Design the endless track for one side of a pool cleaner that drives on tiles and liner and climbs walls under chlorinated water. It runs round two wheels 196 mm apart, whose axles stand 85 mm above the floor; each is 30 mm wide and has 76 tooth gaps on a 158 mm pitch circle, 4 mm wide at the rim and 2 mm at the 73.4 mm root radius, with a guide ring 1.8 mm wide round its middle at nearly full height. There is no tensioner, the front wheel pulls with 30 N and in a jam 54 N, and we need 60,000 a year.

With no tensioner, the track has to be its own spring. TPU stretches, grips wet tile and resists wear, and it can be moulded as a closed loop, without a joint.

The path round the wheels is 888 mm. The track is moulded 20 mm shorter, and 2.3 % of stretch at a modulus of about 25 MPa puts 56 N into each run of the 32.5 x 3 mm belt. While it is new, the two runs pull on each axle with 112 N. TPU that is kept stretched can lose about half its tension over a season, and with the half that stays, 28 N, the return run goes slack only at 56 N, which covers the 30 N pull and just covers the 54 N of a jam. Moulded only 10 mm shorter, the track would start with 28 N and keep 14 N, and its return run would go slack at 28 N, short of the 30 N pull; at 15 mm it would go slack at 42 N, short of the jam.

Inside are 136 teeth, so that the stretched pitch is the wheels' 6.53 mm. They are 3.6 mm high and stay 0.5 mm off the wheel's root. They stand in two rows with a 2.6 mm gap between, in which the guide ring runs and keeps the track on.

Outside, 68 cross ribs 4.5 mm high give grip and bring the track down to the floor.

The model, in build123d:

```python
"""Track. Ribs outside; inside, two rows of teeth with the wheels' guide ring between them.
The origin lies midway between the axles, at their height: x forward, y up, z along the axles."""

import math
from build123d import *

DRAFT = 0.7
SIDES = (1, -1)
AXLE_Y = 98
TRACK_W = 32.5
BELT_R, BELT_T, RIB_H, RIBS = 79, 3, 4.5, 68
BELT_TEETH = 136
BELT_TOOTH_H = 3.6
GUIDE_W = 1.8
TRACK_SHORT = 20  # the track is moulded, and drawn, 2.3 % shorter than its path: stretched on, it has 56 N in each run, and 28 N after a season


def face(points, plane=Plane.XY):
    return plane * Face(Wire.make_polygon([(u, v, 0) for u, v in points]))


def ruled(*faces):
    return Solid.make_loft([f.outer_wire() for f in faces], True)


def shifted(points, by, closed=True):
    """An anticlockwise polygon, with each side moved inward."""
    out = []
    for k, p in enumerate(points):
        sides = [(points[k - 1], p)] * (closed or k > 0) + [(p, points[(k + 1) % len(points)])] * (closed or k < len(points) - 1)
        normals = [Vector(a[1] - b[1], b[0] - a[0]).normalized() for a, b in sides]
        move = (normals[0] + normals[-1]) * (by / (1 + normals[0].dot(normals[-1])))
        out.append((p[0] + move.X, p[1] + move.Y))
    return out


def wedge(points, z0, z1, plane=Plane.XY, draft=DRAFT):
    """An anticlockwise polygon at z0, drawn with draft to z1."""
    return ruled(face(points, plane.offset(z0)), face(shifted(points, abs(z1 - z0) * math.tan(math.radians(draft))), plane.offset(z1)))


TRACK_RUN = 2 * AXLE_Y - TRACK_SHORT / 2


def on_belt(fraction):
    """A place on the track's pitch line, from the top of the front wheel on forward: x along the belt, y outward."""
    arc = math.pi * BELT_R
    half, s = divmod(fraction * 2 * (arc + TRACK_RUN), arc + TRACK_RUN)
    place = Pos(TRACK_RUN / 2, 0) * Rot(0, 0, -math.degrees(min(s, arc) / BELT_R)) * Pos(max(s - arc, 0), BELT_R)
    return Rot(0, 0, 180 * half) * place


half, skin_r = TRACK_W / 2, BELT_R + BELT_T / 2
inner, tooth = -BELT_T / 2, -BELT_T / 2 - BELT_TOOTH_H
rib = ruled(*(face([(-x, z), (x, z), (x, -z), (-x, -z)], Plane.XZ.offset(-y)) for x, y, z in ((2.2, 1, half - 0.05), (1, BELT_T / 2 + RIB_H, half - 2.5))))
with BuildPart() as track:
    with BuildSketch():
        SlotCenterToCenter(TRACK_RUN, 2 * skin_r)
        SlotCenterToCenter(TRACK_RUN, 2 * (skin_r - BELT_T), mode=Mode.SUBTRACT)
    extrude(amount=half, both=True)
    teeth = [wedge([(-0.7, tooth), (0.7, tooth), (1.7, inner + 0.3), (-1.7, inner + 0.3)], way * (GUIDE_W / 2 + 0.4), way * (half - 1.8), draft=0) for way in SIDES]
    add([on_belt(k / RIBS) * rib for k in range(RIBS)] + [on_belt(k / BELT_TEETH) * row for k in range(BELT_TEETH) for row in teeth])

result = track.part
```
